- Two of these hold the ball bearings of a slow output shaft, one on each of two steel plates; 300 a year.
- Both bearings are 52 mm outside and 15 mm wide. The front one must be located endwise, the rear one must float about 0.5 mm each way.
- Radial load up to 3,300 N; the shaft turns at no more than 2.5 rpm.
- Each plate is 6 mm thick with a 70.2 mm bore and four M6 threads on an 85 mm circle.
- Datum: the plate's outer face. In front, a 40 mm hub on the shaft ends 25 mm out from it, and a 31 mm spacer turns between hub and bearing.
- Two 24 mm bolt bodies stand beside the housing, centred 64 mm from the axis.
- Dry, inside a closed column.

The same housing serves both ends: its pocket is 16 mm deep for a 15 mm bearing. In front a 1 mm shim takes up the difference and locates the bearing; at the rear it is left out and the bearing floats.

The load is mild, 3,300 / (52 × 15) = 4.2 MPa on the seat, so 6061 aluminium serves and turns quickly. Spigot, flange and seat are turned in one chucking, which keeps the bearing true to the plate. The four 6.6 mm holes are then drilled in a jig.

A 70 mm spigot, 3 mm long, centres it in the plate. The flange is 100 mm across and 8 mm thick and passes between the bolt bodies. The body ends 22 mm out, 3 mm short of the hub.

At that end a lip with a 45 mm opening backs the bearing and lets the spacer turn freely. A circlip groove closes the other side.

The part in build123d (millimetres):

```python
"""Bearing housing."""

import math
from collections import namedtuple
from build123d import *

Z = Vector(0, 0, 1)
PITCH = {3: 0.5, 4: 0.7, 5: 0.8, 6: 1.0, 8: 1.25, 10: 1.5}
CLEAR = {3: 3.4, 4: 4.5, 5: 5.5, 6: 6.6, 8: 9.0, 10: 11.0}
DRILL_POINT = 0.3  # height of a 118 degree point over its diameter
Holes = namedtuple("Holes", "points into d depth tap blind sink ream fine", defaults=(False, False, 0, False, 0))


def pitch_of(holes):
    return (holes.fine or PITCH[holes.d]) if holes.tap else 0


def around(radius, *angles):
    return [(radius * math.cos(math.radians(a)), radius * math.sin(math.radians(a))) for a in angles]


def lifted(points, z):
    return [(x, y, z) for x, y in points]


UPRIGHT = (0, 90, 180, 270)
BEARING_D = 52
BEARING_WIDE = 15
REDUCER_SPIGOT = 70
REDUCER_BOLTS = 42.5
HOUSING_FLANGE, HOUSING_FLOOR, SHIM = 8, 19, 1
HOUSING_MOUTH = HOUSING_FLOOR - BEARING_WIDE - SHIM
HOUSING_OUTER = [(-3, REDUCER_SPIGOT), (0, REDUCER_SPIGOT), (0, 100), (HOUSING_FLANGE, 100), (HOUSING_FLANGE, 66), (22, 66)]
HOUSING_INNER = [(-3, BEARING_D), (HOUSING_FLOOR, BEARING_D), (HOUSING_FLOOR, 45), (22, 45)]
HOUSING_GROOVES = [(HOUSING_MOUTH - 2.15, 2.15, 55)]  # DIN 472 groove
HOUSING_HOLES = [Holes(lifted(around(REDUCER_BOLTS, *UPRIGHT), HOUSING_FLANGE), -Z, CLEAR[6], HOUSING_FLANGE)]


def facing(point, way):
    """A place whose z axis points the given way."""
    return Plane(origin=point, z_dir=way).location


def hole_form(holes):
    """What one hole takes away, from its mouth at z = 0 upward."""
    radius, depth = holes.d / 2, holes.depth
    mouth = [(holes.sink / 2, 0), (radius, holes.sink / 2 - radius)] if holes.sink else [(radius, 0)]
    floor = [(radius, depth), (0, depth)]
    if holes.blind:
        core, deeper = (holes.d - pitch_of(holes)) / 2, depth + 3 * pitch_of(holes)
        floor = [(radius, depth), *[(core, depth), (core, deeper)] * holes.tap, (0, deeper + 2 * core * DRILL_POINT)]
    with BuildPart() as form:
        with BuildSketch(Plane.XZ):
            Polygon((0, 0), *mouth, *floor, align=None)
        revolve(axis=Axis.Z)
    return form.part


def drill(table):
    for holes in table:
        form = hole_form(holes)
        add([facing(point, holes.into) * form for point in holes.points], mode=Mode.SUBTRACT)


def turned_section(outer, inner=(), edge=0.5):
    """Half section of a round piece from rows (z, diameter[, corner radius]); its other outside corners get a lead-in chamfer."""
    rows = [*outer, *(inner[::-1] or [(outer[-1][0], 0), (outer[0][0], 0)])]
    corners = [Vector(row[1] / 2, row[0]) for row in rows]
    with BuildSketch() as section:
        Polygon(*[(c.X, c.Y) for c in corners], align=None)
        for k, row in enumerate(rows):
            before, after = corners[k] - corners[k - 1], corners[(k + 1) % len(rows)] - corners[k]
            vertex = section.vertices().sort_by_distance(corners[k])[0]
            if len(row) > 2:
                fillet(vertex, row[2])
            elif row[1] and before.normalized().cross(after.normalized()).Z > 0.9:
                chamfer(vertex, edge)
    return section.sketch


def turn(outer, inner=(), edge=0.5):
    revolve(Plane.XZ * turned_section(outer, inner, edge), Axis.Z)


def ring(outside, inside, start, end, mode=Mode.ADD):
    """A cylinder or sleeve along z."""
    with BuildSketch() as face:
        Circle(outside / 2)
        if inside:
            Circle(inside / 2, mode=Mode.SUBTRACT)
    extrude(Plane.XY.offset(start) * face.sketch, end - start, mode=mode)


with BuildPart() as housing:
    turn(HOUSING_OUTER, HOUSING_INNER)
    for start, wide, d in HOUSING_GROOVES:
        ring(d, 0, start, start + wide, Mode.SUBTRACT)
    drill(HOUSING_HOLES)

result = housing.part
```
